An ultrasonic sensor looks forward from the robot's left chin and stands proud of the white shell. Give it a housing that blends into the shell.

Datum: the centre of the sensor's face, taken at the back of its 1.4 mm thick rim; x outboard, y rearward, z up. The sensor is 18 mm across and 30 long, with a 22 mm rim at its face. Its body goes on through an 18.5 mm hole in the shell. The shell is curved: its surface lies about 18 mm behind the face on the axis, 14 at 40 mm inboard, 24 at 40 mm outboard, 15 at 30 mm up and 30 at 30 mm down.

No screw may show from outside. The housing meets rain, sun, frost and passing bags, and carries only the 14 g sensor. 1,000 a year.

With no screws allowed, the pod is bonded on. I mould it in white ASA, which stands sun and bonds well, with a wall of about 2 mm.

It grows from 46 x 44 mm at the face towards a wide foot with round corners. The slope sheds rain, lets bags slide off and lets the part leave the tool. The front edge is rounded by 9 mm.

The back edge is cut to the shell's own curve, less 0.1 mm for glue, so the glue line stays even although the shell falls away by 15 mm from top to bottom. The pod needs no pins to place it. The sensor is glued into its 18.3 mm hole and reaches on through the shell's 18.5 mm hole, and that centres both. The sensor's rim covers the edge of the hole in front.

The part in CadQuery (millimetres):

```python
"""Left pod, drawn from the robot's origin: the centre of the sensor's face lies at (176, -437, 312). The axes point as in the brief."""

import cadquery as cq

SHELL = [(240, 270, -368, 412), (254, 271.5, -388, 417), (268, 273, -404, 421), (286, 274.5, -418, 426), (312, 277, -428, 431),
         (345, 279, -431, 434), (380, 280, -430, 435), (418, 280, -427, 435), (455, 280, -424, 435), (493, 280, -421, 435),
         (530, 280, -418, 435), (565, 279.5, -415, 434.5), (593, 277.5, -412, 432.5), (611, 274, -409, 429), (624, 268, -403, 422),
         (633, 259, -395, 413), (638, 248, -385, 402), (641, 235, -372, 389), (645, 215, -352, 370)]
SHELL_TOP = 638
SEAM_TOP_Y = -287
SEAM_LEAN = 0.1
NOSE_PLAN = [(-4.5, -0.75), (-2.4, -0.35), (0, 0), (4, 0.3), (13, 0.56), (30, 0.745), (56, 0.85), (100, 0.92), (160, 0.97)]  # inset from the side, share of the depth
POD_X = 176
POD_Z = 312
POD_FACE = -437
POD_WALL = 2
POD_GLUE = 0.1
SONAR_D = 18


def seam_y(z):
    return SEAM_TOP_Y - SEAM_LEAN * (SHELL_TOP - z)


def centred(w, h, r):
    return cq.Sketch().rect(w, h).vertices().fillet(r)


def lofted(grid):
    """A smooth solid through level rows of points."""
    middle = grid[len(grid) // 2]
    knots = [0]
    for a, b in zip(middle, middle[1:]):
        knots.append(knots[-1] + (b - a).Length)
    wires = [cq.Wire.assembleEdges([cq.Edge.makeSpline(row, parameters=knots), cq.Edge.makeLine(row[-1], row[0])]) for row in grid]
    return cq.Workplane(obj=cq.Solid.makeLoft(wires))


def nose_body():
    grid = []
    for z, half, nose, _ in SHELL:
        seam = seam_y(z)
        side = [cq.Vector(half - inset, seam + (nose - seam) * share, z) for inset, share in NOSE_PLAN]
        grid.append([cq.Vector(-p.x, p.y, z) for p in side] + [cq.Vector(0, nose, z)] + side[::-1])
    return lofted(grid)


def pod(side, wall):
    back = centred(96 - 2.2 * wall, 74 - 2.2 * wall, 22 - wall)
    front = centred(46 - 1.3 * wall, 44 - 1.3 * wall, 16 - 0.7 * wall)
    return (
        cq.Workplane("XZ", origin=(side * POD_X, -385, POD_Z - 3))
        .placeSketch(back, front.moved(cq.Location(cq.Vector(0, 3, -385 - POD_FACE - wall))))
        .loft()
        .faces("<Y")
        .edges()
        .fillet(9 - wall)
    )


side = 1

sonar_hole = (
    cq.Workplane("XZ", origin=(side * POD_X, POD_FACE, POD_Z))
    .circle((SONAR_D + 0.3) / 2)
    .extrude(4, both=True)
)

result = (
    pod(side, 0)
    .cut(pod(side, POD_WALL))
    .cut(nose_body().translate((0, -POD_GLUE, 0)))
    .cut(sonar_hole)
)
```
